Two keys on top of a robot vacuum, power and home, work switches on a board below the deck. One piece should serve both. Heights are from the deck's top face, in mm.

- A cover panel lies above: underside at +2.0, top at +4.5. Its opening is 47.5 x 16.5 with round ends. The pad is to be flush with the panel's top and held by it.
- The deck has two 6 mm holes, 12 to each side of the pad's middle.
- The switches stand under these holes, with their caps at -8.4. They click after 0.25 of travel and must not be pressed at rest.
- Wet fingers and spilt water are to be expected.
- 300,000 a year.

Silicone gives the spring and the seal in one piece, so the pad is pressed and cured from a single charge, with no hinges or return springs.

The visible part is 47 x 16 mm, which leaves 0.25 mm all round in the opening. Below it a rim of 51 x 20 mm reaches under the panel. The rim is 2.1 mm high in a gap of 2.0, so the panel holds the pad down on the deck. That alone doesn't surely keep water out: the squeeze is only 0.1 mm, and the heights of rim and gap can each be 0.1 mm off, which leaves the rim 0.1 mm loose at worst. So a soft lip runs all round the rim's foot, 1 mm wide and 0.4 mm thick, measured upright, which makes the pad 53 x 22 mm there. It flares outward and, left free, hangs 0.4 mm below the foot. The deck presses it back by 0.5 mm, and at worst still by 0.3 mm.

Underneath, the pad is hollowed 1.1 mm deep. It stands only on the lip and a wall 1 mm wide, and a 1 mm skin round the key lets it dip. Two plungers, 4.5 mm thick at the root, pass through the deck's holes with about 0.75 mm to spare. They end 0.4 mm above the switches, so the pad's tolerance doesn't hold a switch down, and a press of 0.65 mm makes it click.

The model, in build123d:

```python
"""Button pad, about its own middle. Heights are from the floor under the robot: the deck's top face lies at DECK_Z."""

import math
from build123d import *

DRAFT = 0.6
SIDES = (1, -1)  # left, right
DECK_Z = 76.5
TOP_Z = 81
LID_T = 2.5
BUTTON_X = 12
BUTTON_PAD = (47, 16)
BUTTON_FOOT = DECK_Z - 0.1  # the panel squeezes the pad's rim onto the deck
BUTTON_LIP = (1, 0.4, 0.4)  # width, upright thickness, and drop below the foot when free: it seals where tolerances use up the squeeze
BUTTON_GAP = 0.4  # over the switches, which click after 0.25
BOARD_Z, BOARD_T = 57, 1.6
TACT_H = 9.5


def disc(at, radius):
    with BuildSketch() as sketch:
        with Locations(at[:2]):
            Circle(radius)
    return sketch.sketch


def oval(at, length, width, turn=0):
    with BuildSketch() as sketch:
        with Locations(at[:2]):
            SlotOverall(length, width, rotation=turn)
    return sketch.sketch


def prism(shape, root, tip, angle=DRAFT):
    """The outline at the level root, drawn to the level tip and narrowing on the way."""
    way = (0, 0, math.copysign(1, tip - root))
    with BuildPart() as body:
        extrude(Pos(0, 0, root) * shape, abs(tip - root), way)
        if angle:
            draft([f for f in body.faces() if abs(f.normal_at().Z) < 0.5], Plane((0, 0, root), z_dir=way), angle)
    return body.part


def slab(shape, z0, z1):
    return prism(shape, z0, z1, 0)


def peg(at, diameter, root, tip, angle=DRAFT):
    """A drafted pin or blind hole, of that diameter at its root."""
    return prism(disc(at, diameter / 2), root, tip, angle)


ORIGIN = (0, 0)


def rim(*levels):
    """The rim's outline, drawn through these levels, and at each this much wider all round."""
    length, width = BUTTON_PAD
    return Solid.make_loft([Pos(0, 0, z) * oval(ORIGIN, length + 4 + 2 * grow, width + 4 + 2 * grow).wire() for z, grow in levels], ruled=True)


(length, width), under = BUTTON_PAD, TOP_Z - LID_T
lip, thick, drop = BUTTON_LIP
with BuildPart() as pad:
    add([slab(oval(ORIGIN, length, width), under, TOP_Z),
        rim((BUTTON_FOOT - 2 * drop, lip), (BUTTON_FOOT - drop + thick, lip), (BUTTON_FOOT + thick, 0), (under, 0))])
    add(rim((BUTTON_FOOT - 3 * drop, 3 * lip), (BUTTON_FOOT, 0)), mode=Mode.SUBTRACT)  # leaves the foot, and the lip that slopes down from it
    add(slab(oval(ORIGIN, length + 2, width + 2), BUTTON_FOOT, under - 1), mode=Mode.SUBTRACT)
    add([peg((s * BUTTON_X, 0), 4.5, under, BOARD_Z + BOARD_T + TACT_H + BUTTON_GAP) for s in SIDES])

result = pad.part
```
